- Closes the front of an aquarium cabinet between its door and its right-hand end, and stiffens the side panel behind it.
- Datum: cabinet centreline x = 0, mid-height z = 0, the panel's inner face.
- The door's edge is at x = 181 and needs a 2 mm gap.
- The side panel is 16 mm thick with its outer face at x = 300. Its front edge butts on the inner face. That edge has passages for cam bolts (6 mm wood thread, 11 mm long) at z = ±288, and a hole for an 8 x 30 dowel at z = 0 that takes 20 mm of it.
- Plates above and below are 803 mm apart and end at x = 305. Each has an 8 mm dowel hole, 10 mm deep, at x = 215, 8 mm in front of the inner face.
- Load: up to 200 N downward. Damp room.
- The outer face is in full view and must show no fastening.
- 20,000 a year.

The visible face settles how this panel is drilled. The cams go into the side panel, and the front takes only their bolts, in 5 mm pilots that enter 12.5 mm from behind. With 16 mm board, 3.5 mm remains in front of them.

The panel is 803 x 119 mm. It starts at x = 183 to leave the door its gap, and ends at x = 302. There it covers the side's edge by 2 mm and stays 3 mm inside the plate's end, so small errors in sawing do not show as a step.

One dowel in each end locates it in the plates, and a third locates it on the side. The 200 N load presses the section with 200 / (119 x 16) = 0.1 MPa, which is negligible.

It is sawn from moisture-resistant MDF, bored, chamfered by 0.5 mm and lacquered white.

CAD program (CadQuery, mm):

```python
"""Fixed front, lying on its outer face with the inner face at z = 0.

X runs down the cabinet's height from mid-height; the cabinet's x runs along -Y.
"""

import cadquery as cq

WIDTH = 610
HEIGHT = 850
BOARD = 16
EDGE = 0.5  # chamfer round both faces of each panel
FOOT_H = 15
OVERHANG = 3  # of the plates at the ends; at the rear too
REVEAL = 2  # the sides stand in behind the fronts
DOOR_W, DOOR_GAP = 362, 2
UPRIGHT = HEIGHT - FOOT_H - 2 * BOARD
FRONT_IN, FRONT_OUT = DOOR_W / 2 + DOOR_GAP, WIDTH / 2 - OVERHANG
SIDE_IN = FRONT_OUT - REVEAL - BOARD  # inner face of a side
BOLT_PILOT = 5
DOWEL_D = 8
DOWEL_L = 30
DOWEL_IN = 10
BORE_DEEP = 12.5  # blind bores in a face
FRONT_CAM = 288
FRONT_DOWEL = 215
BOTH = (-1, 1)

SIDE_MID = SIDE_IN + BOARD / 2

panel = (
    cq.Workplane("XY", origin=(0, -FRONT_OUT, -BOARD))
    .box(UPRIGHT, FRONT_OUT - FRONT_IN, BOARD, centered=(True, False, False))
    .faces("|Z")
    .edges()
    .chamfer(EDGE)
)

bolt_bores = (
    cq.Workplane("XY")
    .pushPoints([(s * FRONT_CAM, -SIDE_MID) for s in BOTH])
    .circle(BOLT_PILOT / 2)
    .extrude(-BORE_DEEP)
)
dowel_bore = (
    cq.Workplane("XY")
    .center(0, -SIDE_MID)
    .circle(DOWEL_D / 2)
    .extrude(-DOWEL_IN)
)
end_bore = (
    cq.Workplane("YZ", origin=(-UPRIGHT / 2, -FRONT_DOWEL, -BOARD / 2))
    .circle(DOWEL_D / 2)
    .extrude(DOWEL_L - DOWEL_IN + 1)
)

result = (
    panel.cut(bolt_bores)
    .cut(dowel_bore)
    .cut(end_bore)
    .cut(end_bore.mirror("YZ"))
)
```
